- Holds the small servo motor that drives a robot's wrist by toothed belt, and lets a fitter set the belt's tension.
- Datum: the driven pulley's axis on the floor of a pocket in the wrist casting. The motor's axis is at x = -174.3 mm.
- The motor, 80 mm square with 84 mm corners, hangs through an 88 mm opening. Its face lies level with the floor and has a pilot of 36 × 3 mm and four M5 threads on a 50 mm circle.
- M5 threads in the floor: (-118, ±34) and (-98, ±34).
- Pocket wall: 52 mm radius round the motor's axis. A reducer flange reaches 76 mm from the datum.
- The motor's pulley starts 17 mm above the floor, but its hub, 20 mm in diameter, reaches down to 6 mm; the belt runs at 26 mm.
- Belt pull 630 N at peak. The motor must shift at least 1.5 mm each way.
- Six a year.

The motor's threads face up and the casting's threads face up too, so a flat plate across both is enough. It is laser-cut from 5 mm S235 steel sheet, without a bend, and zinc-plated.

The plate locates the motor by its pilot, in a 36.2 mm hole, and four M5 screws pull the motor up against it. Ahead of the motor four slots, 9.5 × 5.5 mm, lie along the belt. They give 2 mm of travel each way, which is also all that the motor's corners have in the opening.

The belt pulls 26 mm above the floor: 630 × 26 = 16 N m. Across the front slots about 81 mm of plate remains, which gives roughly 49 MPa.

Aluminium would be strong enough for that, but not stiff enough. Nothing holds the plate behind the motor, so it bends over the 30 mm between the two sets of screw heads: in steel, 16,400 × 30 / (210,000 × 960) = 0.0024 rad. That leans the motor's shaft by 0.14°, and a toothed belt allows about 0.25°. Aluminium of the same thickness would lean it by 0.4°. The steel plate weighs 0.41 kg, which is 0.27 kg more.

The outline is a 48 mm radius round the motor, drawn in to 12 mm corners at the front screws. It clears the pocket's wall by 4 mm and the reducer by 10. Screw heads end about 10 mm up, under the pulley's toothed part and 10 mm clear of its hub.

CAD program (build123d, mm):

```python
"""Motor mount. Carries the wrist's motor; its slots let the belt be tensioned."""

import math
from types import SimpleNamespace as Sizes
from build123d import *

CLEAR = {3: 3.4, 4: 4.5, 5: 5.5, 6: 6.6, 8: 9, 10: 11, 12: 13.5, 16: 17.5, 20: 22}


def ring(radius, count, start=0.0):
    """Points evenly spaced on a circle."""
    return [polar(radius, start + 360 * k / count) for k in range(count)]


def polar(radius, angle):
    return radius * math.cos(math.radians(angle)), radius * math.sin(math.radians(angle))


def grid(xs, ys):
    return [(x, y) for x in xs for y in ys]


def both(value):
    return -value, value


def shifted(points, dx, dy=0):
    return [(x + dx, y + dy) for x, y in points]


SMALL_MOTOR = Sizes(side=80, corner=84, flange=12, pcd=50, screw=5, tapped=True, pilot=36, shaft=12, out=34, key=4, key_long=20, end=4, stator=96, brake=26, cap=18)


def motor_bolts(motor):
    return ring(motor.pcd / 2, 4, 45)


BELT = Sizes(pitch=5, width=15, teeth=100, small=20, large=40, centres=174.27, at=104, tooth=1.5, land=0.57, back=1.2)  # HTD 5M
MOTOR_MOUNT_T = 5  # steel S235: in aluminium the belt would lean the motor too far
MOUNT_BOLTS = grid((-118, -98), both(34))


def pierce(points, d):
    with Locations(*points):
        Circle(d / 2, mode=Mode.SUBTRACT)


def hull(circles, plane=Plane.XY):
    """The outline stretched round circles (x, y, radius), listed anticlockwise."""
    spans = []
    for a, b in zip(circles, circles[1:] + circles[:1]):
        angle = math.degrees(math.atan2(b[1] - a[1], b[0] - a[0]) - math.acos((a[2] - b[2]) / math.dist(a[:2], b[:2])))
        spans.append((a, b, angle))
    rim = lambda c, angle: Vector(c[0], c[1]) + Vector(*polar(c[2], angle))
    edges = []
    for (a, b, angle), (_, _, following) in zip(spans, spans[1:] + spans[:1]):
        edges.append(Edge.make_line(rim(a, angle), rim(b, angle)))
        edges.append(Edge.make_three_point_arc(rim(b, angle), rim(b, angle + (following - angle) % 360 / 2), rim(b, following)))
    return plane * Face(Wire(edges))


with BuildPart() as plate:
    with BuildSketch():
        add(hull([(-BELT.centres, 0, 48), (MOUNT_BOLTS[2][0], MOUNT_BOLTS[2][1], 12), (MOUNT_BOLTS[3][0], MOUNT_BOLTS[3][1], 12)]))
        pierce([(-BELT.centres, 0)], SMALL_MOTOR.pilot + 0.2)
        pierce(shifted(motor_bolts(SMALL_MOTOR), -BELT.centres), CLEAR[5])
        with Locations(*MOUNT_BOLTS):
            SlotOverall(CLEAR[5] + 4, CLEAR[5], mode=Mode.SUBTRACT)
    extrude(amount=MOTOR_MOUNT_T)

result = plate.part
```
